Where wires leave the middle of a robot joint, they must not rub on a turning edge. They come up through an aluminium sleeve of 15 mm bore that turns a full turn each way and ends 1.3 mm above the face of a fixed circuit board. From there the bundle, eight AWG24 wires and a thin pair, bends over toward plugs on the board.

Design a fixed piece that takes the wires over from the sleeve. A bearing's flange, 24.5 mm across and 0.8 mm high, stands still on the board round the sleeve and is true to its axis. Stay within 30 mm across and 10 mm above the board. The place is dry, closed and slightly warm. We need 12,000 a year, three for each arm.

The wires need a smooth, fixed edge that stands a little inside the sleeve's bore. I make a small trumpet: its throat is 14.6 mm across against the sleeve's 15 mm, so the bundle leans on the throat and stays off the sleeve's rim. The throat ends 1.8 mm above the board, 0.5 mm clear of the turning sleeve, and opens over a 4 mm radius. The draft makes the throat narrowest at its lower end, and if the inner edge were left square there, the twisting wires would rub on a sharp corner. So this edge is rounded to a 0.5 mm radius. The mould's lower half forms the round, and the two halves meet at its upper end, just where the wires lean. No flash or step may stand there, so the guides are tumbled with fine media after moulding.

An outer skirt carries it. Its 24.6 mm bore drops over the bearing flange, which centres it, and its foot is bonded to the board, so it needs no holes there. Skirt and funnel form one folded wall of about 1 mm, 7.5 mm high and 26.6 mm across.

PA6 is smooth, tough and insulating. At 12,000 a year injection moulding suits it: the wall is even, the faces have slight draft, and the shape opens straight along its axis without slides.

The part in build123d (millimetres):

```python
"""Large wire guide."""

import math
from functools import cache
from build123d import *

UPPER_OFFSET = 138
SLIDE_FACE = 0.8
WEB = 5
PLATE, PLATE_SPIGOT, PLATE_LIP = 8, 2, 1.5  # rear bearing plate
CABLE_NOTCH = 12
SPRING_GAP = 0.7
STAR = 1.5
STAR_LIFT = 1
LINING = 0.8
BOARD, BOARD_SPACER, READ_HEAD, READ_GAP, TRACK = 1.6, 15, 2, 0.5, 2
HEAD_ACROSS = 5
SLEEVE_WALL = 1
STEADY_SECTION = 3
GUIDE_HEIGHT, GUIDE_FLARE, GUIDE_WALL, GUIDE_CLEAR = 7.5, 4, 1, 1.8  # a fixed trumpet keeps the wires off the sleeve's turning mouth
TIE_SPAN, TIE_HOLE, TIE_BEHIND = 7, 3, 8  # a cable tie goes through two holes of the board behind each bus plug
BUS_PLUG, BUS_PITCH, BUS_PEG, BUS_PEG_AT = 7, 2.5, 1.7, -3.24  # Nano-Fit, 6 A a contact: its length outside the socket, and the socket's pegs


class Port:
    """A supply socket that lies on its board, with a row of contacts for each pole: its mouth, the cable tie behind its plug, and the data socket by it."""

    def __init__(self, ways, x, y, heading, data):
        self.ways, self.heading, self.data = ways, heading, data
        self.mouth = Pos(x, y) * Rot(0, 0, heading)
        self.tie = self.mouth * Pos(BUS_PLUG + TIE_BEHIND, 0)
        self.holes = [hole for side in (1, -1) for hole in ((self.mouth * Pos(BUS_PEG_AT, side * (ways - 1) * BUS_PITCH / 2), BUS_PEG),
                                                            (self.tie * Pos(0, side * TIE_SPAN / 2), TIE_HOLE))]


class Size:
    """A joint module. Its axis is z, the output looks to -z and the side port to +x. Sizes across are radii."""

    def __init__(self, out, port, band, slope, cap_spacer, flange, gear_length, gear_grip, gear_screw,
                 motor, motor_length, end_turns, clip_thickness, steady, disc_fitted, **others):
        self.out, self.port, self.band, self.slope, self.cap_spacer = out, port, band, slope, cap_spacer
        self.flange, self.gear_length, self.gear_grip, self.gear_screw = flange, gear_length, gear_grip, gear_screw
        self.motor, self.motor_length, self.end_turns = motor, motor_length, end_turns
        self.clip_thickness, self.steady, self.disc_fitted = clip_thickness, steady, disc_fitted
        self.mouth = -self.out + self.band / 2 + SLIDE_FACE
        self.shoulder = self.port - self.band / 2
        self.spline = -self.out + self.flange
        self.gear_seat = self.spline + self.gear_length
        self.outer_ring = self.gear_seat - self.gear_grip
        self.screw_ring = self.gear_seat + 3 * self.gear_screw + 1
        self.stator = self.gear_seat + WEB + 0.5
        self.stack = (self.stator + self.end_turns, self.stator + self.motor_length - self.end_turns)
        self.plate_seat = self.stator + self.motor_length + 0.5 + PLATE_SPIGOT
        self.plate_top = self.plate_seat + PLATE
        self.rear_bearing_top = self.plate_top - PLATE_LIP - SPRING_GAP
        self.star_top = self.plate_top + STAR_LIFT + STAR
        self.shim = self.star_top + LINING + self.disc_fitted
        self.board = self.plate_top + BOARD_SPACER
        self.track = self.board - READ_HEAD - READ_GAP
        self.shaft_end = self.track - TRACK - 0.6
        self.clip = self.shaft_end - 1.7 - self.clip_thickness
        self.clip_groove = (self.clip - 0.1, self.clip + self.clip_thickness)
        self.output_track = self.steady + STEADY_SECTION + 0.5 + HEAD_ACROSS
        self.motor_track = self.output_track + 1 + HEAD_ACROSS
        self.guide = self.steady + STEADY_SECTION + 0.8 + GUIDE_WALL
        self.cap_seat = self.board + BOARD + self.cap_spacer
        self.notch = self.motor + 2.5 + CABLE_NOTCH / 2
        self.rise = math.tan(math.radians(self.slope))


LARGE = Size(
    name="Large", radius=58, port=65.5, out=UPPER_OFFSET - 65.5, band=13, blend=6, rim=37, slope=21,
    post=50.5, posts=(45, 135, 225, 315), cap_spacer=22,
    # cap above its bead: radius, height opposite the port, height at the port, lean of the wall
    dome=((57.6, 28, 64.1, 3), (57.1, 37, 64.7, 5), (56.4, 46, 65.3, 15), (54.8, 54.5, 66.1, 35), (52, 59.5, 66.8, 55), (47.5, 62.3, 67.3, 75), (42, 63.3, 67.3, 90)),
    wall=4, port_bore=39.5, sill=64, neck=44, tip=47.3, lip=4.5,
    teeth=16, teeth_bore=42.5, face=0.8, land=1.1, apex=-1.2, crest=-0.85,
    clamp=56.8, clamp_width=12, clamp_screw=4, clamp_screw_length=20, clamp_circle=51.6, clamp_seat=9,  # 4 Nm
    flange=10, spline_outer=42.5, pitch=32, spline_width=10, gear=55, gear_length=34, gear_grip=23.5, roller=4,  # size 25
    gear_screw=4, gear_screw_length=30, gear_screws=12, gear_circle=51, output_screw_length=12, output_screws=16, output_circle=38.5,
    motor=42.5, motor_length=29, end_turns=4, rotor=27, leads=39, lead_hole=8, plate_circle=49,
    bearing="6805", journal=12.5, race=14.4, bearing_outer=18.5, bearing_width=7, shaft_bore=10, cam_seat=14, seal_land=17.5, seal=21,
    groove=11.95, clip_thickness=1.2, catch=35.5, sleeve_circle=22, steady=8.5, steady_name="F6703", waves=5, preload=130,
    lining=16, disc=0.5, disc_free=1.15, disc_fitted=0.75,  # 180 N: the star slips at 1.8 Nm, 182 Nm at the joint
    motor_rating="1.65 Nm rated, 4.5 Nm peak, 0.12 Nm/A, 0.15 ohm", gear_size=25, gear_rating="140 Nm mean, 204 Nm peak, 369 Nm in an emergency stop",
    rated=130, peak=150,  # 1.65 Nm x 101 x 80%; the peak is the controller's limit
    plug="MR30", socket=(42, 135), amps=13.4, fuses={}, bus_amps=12,  # of the motor, and of the rail
    ports={"J1": Port(4, 28, -25, 51, (21.5, -16)), "J2": Port(4, -24, -27, 110, (-35.5, -28.5))})  # to the side port and to the shaft


def contour(corners):
    """A closed outline as (point, radius of the arc that leads to it). A corner may end in "C" or "R" and a size."""
    steps = []
    for k, corner in enumerate(corners):
        here = Vector(corner[:2])
        if len(corner) == 2:
            steps.append((here, 0))
            continue
        back, on = ((Vector(c[:2]) - here).normalized() for c in (corners[k - 1], corners[(k + 1) % len(corners)]))
        rounded, size = corner[2] == "R", corner[3]
        leg = size / math.tan(math.radians(back.get_angle(on)) / 2) if rounded else size
        steps += [(here + back * leg, 0), (here + on * leg, math.copysign(size, back.cross(on).Z) * rounded)]
    return steps


def sketch(corners, plane=Plane.XZ):
    steps = contour(corners)
    with BuildSketch(plane) as section:
        with BuildLine():
            for (start, _), (end, radius) in zip(steps[-1:] + steps, steps):
                if radius:
                    RadiusArc(start, end, radius)
                else:
                    Line(start, end)
        make_face()
    return section.sketch


def guide_faces(j):
    """Outside and inside of the trumpet, from its skirt to its throat, which is a little narrower than the sleeve, and rounded where the wires enter."""
    throat, skirt, top = j.steady - SLEEVE_WALL - 0.2, j.guide - GUIDE_WALL, GUIDE_HEIGHT - GUIDE_WALL
    return ([(j.guide, 0), (j.guide - 0.1, GUIDE_HEIGHT, "R", 0.6 + GUIDE_WALL), (throat + 0.1, GUIDE_HEIGHT, "R", GUIDE_FLARE), (throat, GUIDE_CLEAR, "R", 0.5)],
            [(skirt, 0), (skirt - 0.1, top, "R", 0.6), (throat + GUIDE_WALL + 0.1, top, "R", GUIDE_FLARE - GUIDE_WALL), (throat + GUIDE_WALL, GUIDE_CLEAR)])


@cache
def make_wire_guide(j):
    """Its skirt is centred by the steady bearing's flange, and bonded to the board with it."""
    outside, inside = guide_faces(j)
    with BuildPart() as guide:
        revolve(sketch(outside + inside[::-1]), Axis.Z)
    return guide.part


result = make_wire_guide(LARGE)
```
